The front half of a round robot vacuum is a moving plastic bumper. It meets chair legs and skirting boards many times a day, at 0.25 m/s with 1.5 kg behind it. We want a soft strip on its outside that takes these touches, so that neither furniture nor bumper is scratched.

The bumper's wall is a half ring of 143 mm outside radius at its lower edge. From there it rises 31 mm and leans inward by 0.6 mm over that height. The lower edge is a joint with another piece and must stay uncovered. The wall's two ends lie on the ring's diameter, beside a narrow gap in which the bumper moves by 3 mm; nothing may reach into that gap.

The strip should add no more than 2 mm to the outline, and must stay on for the robot's life.

Each touch carries only 0.5 x 1.5 x 0.25² = 0.05 J, so a thin cushion is enough: 1.5 mm of EPDM, 8.6 mm high. It starts 0.4 mm above the wall's lower edge, which leaves the joint free.

I have it pressed and cured as a half ring. A straight strip bent round the bumper would always pull at its ends, and those are where glue lets go first. The back follows the wall's lean, so the whole face beds on it: about 437 x 8.6 mm for the glue. Ordinary glue holds poorly on bare EPDM, so the strip's back is roughened, wiped clean and primed first.

The strip stops 6 mm short of the wall's ends, clear of the moving gap. The upper corner of each end is rounded to 3.5 mm and the top outer edge is bevelled, so that little catches there from above. Neither helps against an upright chair leg: left square below that corner, each end would be a step of 1.5 mm, which the leg can catch and peel when the robot backs or turns along it. So the outside of each end slopes down to a thickness of 0.5 mm over its last 6 mm. The leg then meets only a third of that step, and slides up the rest at about 10 degrees.

The model, in CadQuery:

```python
"""Buffer strip. z = 0 is the robot's sole, 22 mm below the wall's lower edge; the ring's middle is at x = y = 0, and forward is -x."""

import cadquery as cq

BODY_R = 143
BUMPER_SEAM_H = 22
STRIP_H, STRIP_T, STRIP_END = 8.6, 1.5, 6
SLOPE_L, TIP_T = 6, 0.5  # the outside of each end slopes down over this length to this thickness

z0, z1 = BUMPER_SEAM_H + 0.4, BUMPER_SEAM_H + 0.4 + STRIP_H
strip = (
    cq.Workplane("YZ")
    .polyline([(BODY_R - 0.01, z0), (BODY_R + STRIP_T, z0), (BODY_R + STRIP_T - 0.2, z1 - 0.4), (BODY_R + STRIP_T - 0.6, z1), (BODY_R - 0.17, z1)])
    .close()
    .revolve(180, (0, 0, 0), (0, 1, 0))
)
ends = (
    cq.Workplane("XZ")
    .polyline([(-STRIP_END, z0 - 1), (-STRIP_END - 0.15, z1 + 0.1), (-20, z1 + 0.1), (-20, z1 + 2), (2, z1 + 2), (2, z0 - 1)])
    .close()
    .extrude(160, both=True)
    .edges(cq.selectors.NearestToPointSelector((-STRIP_END - 0.15, 0, z1 + 0.1)))
    .fillet(3.5)
)
strip = strip.cut(ends)

# The slopes on which an upright chair leg slides up; from (x0, y0) at the end to (x1, y1), drawn on past both, and leaning inward with the wall
(x0, y0), (x1, y1) = [(x, ((BODY_R + t) ** 2 - x**2) ** 0.5) for x, t in ((-STRIP_END, TIP_T), (-STRIP_END - SLOPE_L, STRIP_T))]
for side in (-1, 1):
    plan = cq.Wire.makePolygon(
        [
            cq.Vector(2 * x0 - x1, side * (2 * y0 - y1), z0 - 1),
            cq.Vector(2 * x0 - x1, side * (2 * y1 - y0), z0 - 1),
            cq.Vector(2 * x1 - x0, side * (2 * y1 - y0), z0 - 1),
        ],
        close=True,
    )
    lean = cq.Vector(0, -side * 0.16, STRIP_H).normalized() * (STRIP_H + 2)
    slope = cq.Solid.extrudeLinear(cq.Face.makeFromWires(plan), lean)
    strip = strip.cut(cq.Workplane(obj=slope))

result = strip
```
